- Holds the stator and the front shaft bearing of a frameless motor inside a robot's drive wheel, and fixes them to a carrier plate.
- All distances run from the carrier's mounting face toward the motor.
- Carrier: aluminium, 5 thick, with a 40 mm hole on the motor's axis.
- Stator: 85 diameter, stack from 11.5 to 34.5. Windings, up to 80.6 across, stand 5.5 out at both ends.
- Front bearing 6001 (12 x 28 x 8): from 5 inside the face to 3 beyond it.
- The pinion sits on the shaft 14.75 beyond the face and pushes sideways with 760 N at peak. The second bearing's middle is 43.6 inside.
- A rear shield closes the motor at 45.
- A 6 mm and a 4 mm cable leave sideways at 38.5, 30 degrees apart.
- Torque 2.4 N m, 6.7 at peak. The heat must reach the carrier.
- Outside diameter up to 110. 120 a year.

Bearing, stator and carrier must share one axis or the gear mesh suffers, so all three seats are turned in one piece of 6061-T6, which also leads the heat away.

The stator is glued into an 85.05 bore and stops against a ledge 1.5 mm wide. The end wall is 5 thick and clears the windings by 1 mm. The bearing sits partly inside a 39.97 spigot that centres the housing in the carrier. This brings it close to the pinion, and it still carries 760 x 58.4 / 42.6 = 1,040 N. A 24 mm bore behind it forms the shoulder.

The outside is 104. The wall of 9.5 mm takes four M4 threads at each end, 10 deep on a 95 circle, with about 3 mm of metal toward the stator. One set holds the carrier and the other the shield. Two 7 mm holes let the cables out between the threads.

The model, in CadQuery:

```python
"""Motor housing. The carrier's mounting face is at z = 100, and the motor lies from there toward -z."""

import cadquery as cq

CARRIER_Z = 100
CARRIER_T = 5
PILOT = 40
CARRIER_TOP = CARRIER_Z + CARRIER_T
MOTOR_D, MOTOR_Z, MOTOR_BOLTS, MOTOR_TAP_DEPTH = 104, 55, (95, 4, 45), 10
STATOR_D, STATOR_Z, STATOR_STACK, LEAD_Z, LEAD_HOLE, LEAD_ANGLES = 85, 65.5, 23, 61.5, 7, (255, 285)
FRONT_BEARING_Z = 95
STATOR_SEAT = STATOR_D + 0.05
MOTOR_HOUSING = [(STATOR_SEAT, MOTOR_Z, 0.5), (MOTOR_D, MOTOR_Z, 0.5), (MOTOR_D, CARRIER_Z, 0.5), (PILOT - 0.03, CARRIER_Z), (PILOT - 0.03, CARRIER_TOP, 0.5),
                 (24, CARRIER_TOP), (24, FRONT_BEARING_Z + 8), (28, FRONT_BEARING_Z + 8), (28, FRONT_BEARING_Z, 0.5), (82, FRONT_BEARING_Z),
                 (82, STATOR_Z + STATOR_STACK), (STATOR_SEAT, STATOR_Z + STATOR_STACK)]


def chamfered(section):
    """The corners (radius, z) of a turned section, with its chamfers cut."""
    points, cut = [cq.Vector(row[0] / 2, row[1]) for row in section], []
    for k, (point, row) in enumerate(zip(points, section)):
        ends = (points[k - 1], points[(k + 1) % len(points)])
        cut += [point + (end - point).normalized() * row[2] for end in ends] if len(row) > 2 else [point]
    return [(point.x, point.y) for point in cut]


housing = cq.Workplane("XZ").polyline(chamfered(MOTOR_HOUSING)).close().revolve(360, (0, 0, 0), (0, 1, 0))

bolt_circle, bolt_count, bolt_start = MOTOR_BOLTS
for z in (MOTOR_Z, CARRIER_Z - MOTOR_TAP_DEPTH):
    housing = housing.cut(
        cq.Workplane("XY", origin=(0, 0, z))
        .polarArray(bolt_circle / 2, bolt_start, 360, bolt_count)
        .circle(2)  # tapped M4
        .extrude(MOTOR_TAP_DEPTH)
    )

lead_hole = cq.Workplane("YZ", origin=(MOTOR_D / 2, 0, LEAD_Z)).circle(LEAD_HOLE / 2).extrude(15, both=True)
for angle in LEAD_ANGLES:
    housing = housing.cut(lead_hole.rotate((0, 0, 0), (0, 0, 1), angle))

result = housing
```
